- Closes the inner end of a plate reader's warm, dark chamber, carries the drawer's guide rods and stops the drawer.
- Datum: the wall's inner face, on the floor's top, at mid-width; sizes in mm.
- Floor below and roof above are 34 apart. M4 screws come through both at 74 either side of the middle, 5 behind the inner face, and reach 8 in.
- The roof's sides stand 184 apart, and its bends have a 2 mm inside radius.
- Two ground rods, 7.98 in diameter, end 5 behind the inner face, 53 either side of the middle and 19.5 up. The far wall holds their other ends.
- The drawer's bushes strike the wall round the rods, with up to 41 N from the motor. The drawer's body then stands 1 away, with a flush magnet 13.5 up at mid-width.
- A second magnet, 6 across and 3 thick, belongs on this wall to hold the unpowered drawer. The two must not touch.
- 800 needed each year; chamber at 37 °C.

Rod positions decide how straight the drawer runs, so both rod seats are milled in one set-up in a block of 6061-T6. Black anodising keeps reflections down in the dark chamber.

The wall is 10 mm thick. The rod seats are blind, 8 mm wide and 5.1 mm deep: the rods are trapped between the two end walls with 0.1 mm to spare at each end and need no screws. The M4 threads run up and down at mid-thickness, with 3 mm of metal on either side.

When the motor drives the drawer against the wall, the lower screws alone could hold it: 41 x 19.5 / 5 = 160 N, which is little even for one M4 screw.

The magnet's seat is 2.2 mm deep, so the magnet stands 0.8 mm proud. With the drawer 1 mm away, a 0.2 mm gap remains, and the bushes take the blow instead of the brittle magnets.

The wall is 183.6 mm wide, and its top corners have a 2.5 mm radius to clear the roof's bends.

CAD program (FreeCAD, mm):

```python
"""End wall."""

import FreeCAD as App
import Part
from FreeCAD import Vector

DOWN = Vector(0, 0, -1)
FORE = Vector(0, -1, 0)
AFT = Vector(0, 1, 0)
PITCH = {3: 0.5, 4: 0.7, 5: 0.8, 6: 1}

MAGNET_SEAT = 6.1
BEND_R = 2
CHAMBER_H = 34
HALF = 92
END_T = 10
WALL_SCREW_Y = 74
WALL_TAPS = [(4, 10, [Vector(x, y, -END_T / 2) for x in (-WALL_SCREW_Y, WALL_SCREW_Y)], along) for y, along in ((0, AFT), (CHAMBER_H, FORE))]
ROD_D, ROD_Y, ROD_Z, ROD_IN = 8, 53, 19.5, 5
CARRIER_GAP = 1
CARRIER_T = 8
WEB_T = 9
CARRIAGE_Z = CARRIER_GAP + CARRIER_T
PARK_Z, PARK_SINK = CARRIAGE_Z + WEB_T / 2, 2.2  # two magnets keep the unpowered drawer in, with about 7 N


def block(x0, x1, y0, y1, z0, z1):
    return Part.makeBox(x1 - x0, y1 - y0, z1 - z0, Vector(x0, y0, z0))


def bore(shape, d, depth, points, along):
    for p in points:
        shape = shape.cut(Part.makeCylinder(d / 2, depth, p, along))
    return shape


def tapped(shape, d, depth, points, along):
    shape = bore(shape, d, depth, points, along)
    return bore(shape, d - PITCH[d], depth + 3 * PITCH[d], points, along)


def end_plate():
    """Stands across the chamber with its inner face on z = 0; x across, y up."""
    plate = block(-HALF + 0.2, HALF - 0.2, 0, CHAMBER_H, -END_T, 0)
    corners = [
        e for e in plate.Edges
        if abs(e.CenterOfMass.y - CHAMBER_H) < 1e-3 and abs(e.CenterOfMass.z + END_T / 2) < 1e-3
    ]
    plate = plate.makeFillet(BEND_R + 0.5, corners)
    plate = bore(plate, ROD_D, ROD_IN + 0.1, [Vector(-ROD_Y, ROD_Z, 0), Vector(ROD_Y, ROD_Z, 0)], DOWN)
    for taps in WALL_TAPS:
        plate = tapped(plate, *taps)
    return plate


wall = bore(end_plate(), MAGNET_SEAT, PARK_SINK, [Vector(0, PARK_Z, 0)], DOWN)

result = wall
Part.show(result)
```
